Background: the gear case of a floor robot's brush roller is open on its outer side. The cover closes it and also steadies the free end of the last gear's shaft.

Datum: z = 0 on the case's rim, z outward, x from the motor's axis.

- Rim outline: arcs of radius 15.06, 15.06 and 13.26 about x 0, 28.9 and 51.4, with tangents, and lobes of radius 3.06 about the four screws. From the rim to its foot the case widens by 0.14 a side, by its draft.
- Pilot holes for 2.2 mm screws at (12, ±13.2) and (42, ±14).
- Steel gear pins, 2 mm, at x 13 and 28.9, ending at z 1.9. Gears end at z −0.7.
- Nylon shaft end, 7 mm, at x 51.4, reaching z 2.0. It turns at 1,050 rpm.
- Force on that shaft end: about 4 N running, 21 N when the roller jams.
- Greased inside. 60,000 a year.

The shaft end runs directly in the cover, so the cover's material is chosen as a bearing: acetal, which slides well on nylon. A separate bush or ball bearing isn't needed at this load. When jammed, 21 N on 7 × 2 mm is 1.5 MPa. Running, 4 N at 0.38 m/s gives about 0.1 MPa m/s, which is acceptable with the case's grease but not generous, so wear there is to be tested.

The hole is 7.15, which leaves 0.15 for the shaft. The plate is 2 mm thick. Its outline is drawn 0.1 inside that of the case's foot, and the case's draft takes 0.14 by the rim, so the plate overhangs the rim by 0.04 all round. That does no harm, as it still lies within the foot's outline. Over the two pins it has bosses to z 3 with blind 2.05 holes, which support the pins and keep them in. Four 2.5 holes pass the screws. The part is parted at its inner face and needs no slides.

CAD program (CadQuery, mm):

```python
"""Roller gear cover."""

import math
import cadquery as cq

THIN = 2.0
SMALL = {"boss": 5.2, "pilot": 1.8, "hole": 2.5, "head": 4.8}  # for thread-forming screws 2.2
PINION = (0.5, 14, 0.3)
SECOND = ((0.5, 38, -0.3), (0.6, 12, 0.3))
IDLER = (0.6, 41, -0.3)
ROLLER_GEAR = (0.6, 34, 0.3)
GEAR_Z = (2.7, 12.3)
GEAR_PIN = (2, 14)
PIN_FLOOR = 0.9
CASE_H = 13
BEARING = (8, 16, 5)  # 688: bore, outside, width


def centres(*meshes):
    """Where the shafts of a straight gear train stand, from the motor on."""
    steps = [a[0] * (a[1] + b[1]) / 2 for a, b in meshes]
    return [sum(steps[:k]) for k in range(len(steps) + 1)]


ROLLER_MESHES = [(PINION, SECOND[0]), (SECOND[1], IDLER), (IDLER, ROLLER_GEAR)]
DRIVE_SHAFTS = centres(*ROLLER_MESHES)
DRIVE_RADII = {0: 15.2, 2: 15.2, 3: 13.4}
DRIVE_SCREWS = [(12, 13.2), (12, -13.2), (42, 14), (42, -14)]
INSET = 0.1


def polar(r, a, about=(0, 0)):
    return about[0] + r * math.cos(a), about[1] + r * math.sin(a)


def discs(d, points, start, end):
    return cq.Workplane("XY", origin=(0, 0, start)).pushPoints(points).circle(d / 2).extrude(end - start)


def case_plate(shafts, radii, inset):
    """Circles about three shafts and their common tangents."""
    (xa, ra), (xb, rb), (xc, rc) = [(shafts[k], r - inset) for k, r in radii.items()]
    a = math.acos((rb - rc) / (xc - xb))
    b = math.pi / 2  # the first two circles are equal
    return (
        cq.Workplane("XY")
        .moveTo(xa, -ra)
        .threePointArc((xa - ra, 0), (xa, ra))
        .lineTo(xb, rb)
        .threePointArc(polar(rb, (a + b) / 2, (xb, 0)), polar(rb, a, (xb, 0)))
        .lineTo(*polar(rc, a, (xc, 0)))
        .threePointArc((xc + rc, 0), polar(rc, -a, (xc, 0)))
        .lineTo(*polar(rb, -a, (xb, 0)))
        .threePointArc(polar(rb, -(a + b) / 2, (xb, 0)), (xb, -rb))
        .close()
        .extrude(THIN)
    )


pins = [(x, 0) for x in DRIVE_SHAFTS[1:-1]]

cover = (
    case_plate(DRIVE_SHAFTS, DRIVE_RADII, INSET)
    .union(discs(SMALL["boss"] + 1.2 - 2 * INSET, DRIVE_SCREWS, 0, THIN))
    .union(discs(4.6, pins, GEAR_Z[1] + 0.15 - CASE_H, 0))
    .union(discs(5, pins, THIN, THIN + 1))
    .cut(discs(GEAR_PIN[0] + 0.05, pins, -0.6, PIN_FLOOR + GEAR_PIN[1] + 0.1 - CASE_H))
    .cut(discs(SMALL["hole"], DRIVE_SCREWS, 0, THIN))
    .cut(discs(BEARING[0] - 0.85, [(DRIVE_SHAFTS[-1], 0)], 0, THIN))
)

result = cover
```
